- Carries one 400 V phase level from the transformer room, through a partition, to the low-voltage board: 722 A continuous, at 40 °C outdoors.
- Datum: the M12 bolt hole at the board, on an upright face that looks right. "Back" is toward the transformer.
- Transformer end: a flexible braid with an M12 bolt, 1,260 mm back and 639 mm left, on a face that also looks right.
- Two insulating supports have upright slots 10.6 mm wide, centred 5 mm left of the face at each end. One is in the partition, 522 to 528 mm back; the other is a comb, 1,150 to 1,165 mm back.
- The neutral bar runs 90 mm to the left and turns left 800 mm back. The next phase runs 90 mm to the right and turns 980 mm back.
- Quantity: 200 a year.

The path is nearly 2 m long, so its section counts. A copper bar of 40 x 10 mm carries 722/400 = 1.8 A/mm². Over its 1.94 m, with the copper at about 80 °C, it loses about 722² x 0.022 x 1.94/400 = 56 W.

The bar stands on edge. Its route turns only in plan, so both bends go over the 10 mm thickness, with an inside radius of 10 mm. A bar lying flat would have to be bent over its 40 mm width.

It turns left 890 mm back, midway between the turns of its neighbours. The bars then nest without crossing, with 80 mm of air between them. The turn also lies between the two supports, so one straight leg sits in the partition's slot and the other in the comb's.

Holes of 13.5 mm, 20 mm from each end, take the M12 bolts. The bar is drilled and tinned.

The part in FreeCAD (millimetres):

```python
"""Link A. The datum, the board's bolt hole on the face that looks right, lies at x = 570, y = 1350, z = 0; x runs right, y back and z up."""

import FreeCAD as App
import Part
from FreeCAD import Vector
from math import tan


def row(count, pitch, middle=0):
    """Evenly spaced places about a middle."""
    return [middle + (k - (count - 1) / 2) * pitch for k in range(count)]


CLEAR = {5: 5.5, 6: 6.6, 8: 9, 10: 11, 12: 13.5, 16: 18}
LENGTH = 3600
POST = 60
PIER = 200
LV_DOORWAY = 1680
TRAFO_DOORWAY = LENGTH - 2 * POST - PIER - LV_DOORWAY
LV_Y = POST + LV_DOORWAY / 2
TRAFO_Y = LENGTH - POST - TRAFO_DOORWAY / 2
LV_W = 520
LINK_LANE_X = 610
LINK_LANE_PITCH = 90
BAR_W = 40
BAR_T = 10
LV_BUSHINGS = row(4, 150)
LV_BUSHING_Y = -130
FLAG_T = 12
INCOMING_BAY = row(3, LV_W)[2]
MAIN_PITCH = 70
NEUTRAL_X = 340
LINK_LANES, LINK_TURNS = row(4, LINK_LANE_PITCH, LINK_LANE_X), row(4, LINK_LANE_PITCH, 2285)  # the bars' x at the board, and the y where they turn left: neutral, then phases A, B and C
FLAG_Y = TRAFO_Y + LV_BUSHING_Y
X, Z = Vector(1, 0, 0), Vector(0, 0, 1)


def folded(points, t):
    """Section of sheet folded along the points, with the metal to their left and the inside radius t."""
    corners = [Vector(x, y, 0) for x, y in points]
    ways = [(b - a).normalize() for a, b in zip(corners, corners[1:])]
    edges, ends = [], []
    for side in (0, t):
        last = corners[0] + Z.cross(ways[0]) * side
        ends.append(last)
        for corner, before, after in zip(corners[1:], ways, ways[1:]):
            turn = 1 if before.cross(after).z > 0 else -1
            reach = 2 * t if turn > 0 else t
            centre = corner - before * (reach * tan(before.getAngle(after) / 2)) + Z.cross(before) * (turn * reach)
            arc = [centre - Z.cross(way) * (turn * reach - side) for way in (before, (before + after).normalize(), after)]
            edges += [Part.makeLine(last, arc[0]), Part.Arc(*arc).toShape()]
            last = arc[2]
        ends.append(corners[-1] + Z.cross(ways[-1]) * side)
        edges.append(Part.makeLine(last, ends[-1]))
    edges += [Part.makeLine(ends[0], ends[2]), Part.makeLine(ends[1], ends[3])]
    return Part.Face(Part.Wire(Part.sortEdges(edges)[0]))


def holes(points, d, axis=Z, length=20):
    """Round holes along an axis, each centred on its point."""
    return [Part.makeCylinder(d / 2, length, p - axis * (length / 2), axis) for p in points]


DROPPER_X = [NEUTRAL_X, *row(3, MAIN_PITCH, INCOMING_BAY)]
lane = 1

start, end = LINK_LANES[lane] + BAR_T / 2, LV_BUSHINGS[lane] + FLAG_T / 2
first, turn = LV_Y + DROPPER_X[lane], LINK_TURNS[lane]
section = folded([(start, first - BAR_W / 2), (start, turn), (end, turn), (end, FLAG_Y + BAR_W / 2)], BAR_T)
part = section.translated(Z * (-BAR_W / 2)).extrude(Z * BAR_W)
part = part.cut(holes([Vector(start, first, 0), Vector(end, FLAG_Y, 0)], CLEAR[12], X))

result = part
Part.show(result)
```
